This is the support on which seven power leads are laid where they leave a drone's electronics box; it also closes the lower part of the wall's notch against splashes. It stands in a slot 41.3 mm deep, 95.5 mm long at the rim with ends sloping in by 1°, and 5.8 mm wide at the rim but 4.4 mm at the floor. Taking the floor and the slot's front end at the rim as datums, lead centres are 15.65 mm high at 6.25, 18.25, 30.25 and 42.25 mm (4.5 mm leads), 9.4 mm high at 56.25 mm (4 mm lead), and 18.15 mm high at 68.25 and 88.25 mm (6.5 mm leads). The notch's lower edge is 5.9 mm above the floor. A matching upper seal, pressed by the lid, fills the rest. It must stay put while leads are changed. Yearly number: 300.

The bed has to stay when the lid and upper seal are off, yet go in without adhesive. The narrowing slot does that: 5 mm of rubber is pinched where the slot closes to 4.4 mm at the floor.

EPDM of 40 Shore A takes the wet and yields to the leads. The shape is one flat outline, so it is cut from 5 mm sheet. Its top edge steps through the lead centres, with level stretches 1 mm wider than each lead, and carries half-grooves of 4, 3.5 and 6 mm, each 0.5 mm under its lead. A lead is laid in from above with its lug already on.

The bed is 0.8 mm taller than the room from floor to lead centres, so the closed lid presses it and the upper seal together. The outline is 0.2 mm over the slot at each end. Under the lowest groove about 8 mm of rubber is left, which covers the notch's lower edge.

The model, in build123d:

```python
"""Right lead bed. x runs along the slot toward its front end, which lies at x = -20.75 at the rim; y is up, with the slot's floor at y = 288.6; z runs through the sheet."""

import math
from build123d import *

ARM_Z = 308
DECK_GAP = 42
PLATE_T = 3
DECK_Z, ROOF_Z = ARM_Z - DECK_GAP / 2, ARM_Z + DECK_GAP / 2
TOP_Z = ROOF_Z + PLATE_T
BATTERY_LEAD_D = 6.5
BOX_FLOOR = 1.6
BOX_DRAFT = 1
FOAM_SEATED = 2.1
SEAL_T = 5
SEAL_MARGIN = 4
SEAL_SQUEEZE = 0.2
SEAL_PRESS = 0.8
SEAL_GRIP = 0.5
BOX_Z, BOX_TOP = DECK_Z + BOX_FLOOR, TOP_Z - FOAM_SEATED
BOARD_Y = -65
BOARD_T = 2.8
BOARD_STAND = 5.2
BOARD_Z = DECK_Z + BOARD_STAND
TERMINALS = {  # thread, width, height, the lead's diameter, the lug's length, solder pins along a side
    "Motor": (4, 11, 6.5, 4.5, 19, 3), "Motor minus": (5, 11, 6.5, 4.5, 19, 3), "Battery": (5, 16, 8, BATTERY_LEAD_D, 24, 6)}
MOTOR_POLES, BATTERY_POLES = {1: ((28, 38), (14, 26)), -1: ((28, 14), (14, 2))}, ((8, -24), (-2, -44))  # plus, minus; 1 for the front motors
SMALL_SOCKET_Y = (-12, -28)
SIGNAL_Y = -124
SIGNAL_Z = 320.5
SIGNAL_PITCH = 6
SIGNAL_D = 3
COAX_D = 2.5


def tand(angle):
    return math.tan(math.radians(angle))


SIDES = (-1, 1)


def rounded(corners, radius):
    """A face through the corners, each rounded by its own third number or by radius."""
    with BuildSketch() as outline:
        with BuildLine():
            Polyline([c[:2] for c in corners], close=True)
        make_face()
        for c in corners:
            if r := c[2] if len(c) > 2 else radius:
                fillet(outline.vertices().sort_by_distance((*c[:2], 0))[0], r)
    face = outline.face()
    return face if face.normal_at().Z > 0 else -face


def lead_z(kind):
    """The height of a heavy lead where it leaves its lug."""
    _, _, height, d, *_ = TERMINALS[kind]
    return BOARD_Z + BOARD_T + height + d / 2 + 0.5


def signal_y(k):
    return SIGNAL_Y - k * SIGNAL_PITCH


SMALL_LEAD_D, SMALL_LEAD_Z = 4, BOARD_Z + BOARD_T + 3
MOTOR_LEADS = [(BOARD_Y + y, lead_z("Motor"), TERMINALS["Motor"][3]) for poles in MOTOR_POLES.values() for _, y in poles] + [(BOARD_Y + SMALL_SOCKET_Y[0], SMALL_LEAD_Z, SMALL_LEAD_D)]
SEALS = {  # the sides of the box that have the seal and its bed, and the leads (y, z, diameter) between the two
    "Left lead": ((-1,), MOTOR_LEADS), "Right lead": ((1,), MOTOR_LEADS + [(BOARD_Y + y, lead_z("Battery"), BATTERY_LEAD_D) for _, y in BATTERY_POLES]),
    "Signal": (SIDES, [(signal_y(k), SIGNAL_Z, SIGNAL_D if k < 5 else COAX_D) for k in range(6)])}


def seal_ends(name, margin):
    """The two places along the box that lie so far outside a seal's leads."""
    leads = SEALS[name][1]
    return min(y - d / 2 for y, _, d in leads) - margin, max(y + d / 2 for y, _, d in leads) + margin


def seal_outline(name, margin, bottom, radius=0):
    """A wedge in the box's side from the rim down to bottom, so far outside a seal's leads."""
    (y0, y1), taper = seal_ends(name, margin), (BOX_TOP - bottom) * tand(BOX_DRAFT)
    return rounded([(y0, BOX_TOP, 0), (y0 + taper, bottom), (y1 - taper, bottom), (y1, BOX_TOP, 0)], radius)


name = "Right lead"
mode = Mode.INTERSECT

leads, (y0, y1), bottom = sorted(SEALS[name][1]), seal_ends(name, 2 * SEAL_MARGIN), BOX_Z - SEAL_PRESS
parting = [(y + k * (d + 1) / 2, z) for y, z, d in leads for k in SIDES]
with BuildPart() as half:
    with BuildSketch():
        add(seal_outline(name, SEAL_MARGIN + SEAL_SQUEEZE, bottom))
        add(rounded([(y0, DECK_Z), (y0, parting[0][1]), *parting, (y1, parting[-1][1]), (y1, DECK_Z)], 0), mode=mode)
        for y, z, d in leads:
            with Locations((y, z)):
                Circle((d - SEAL_GRIP) / 2, mode=Mode.SUBTRACT)
    extrude(amount=SEAL_T)

result = half.part
```
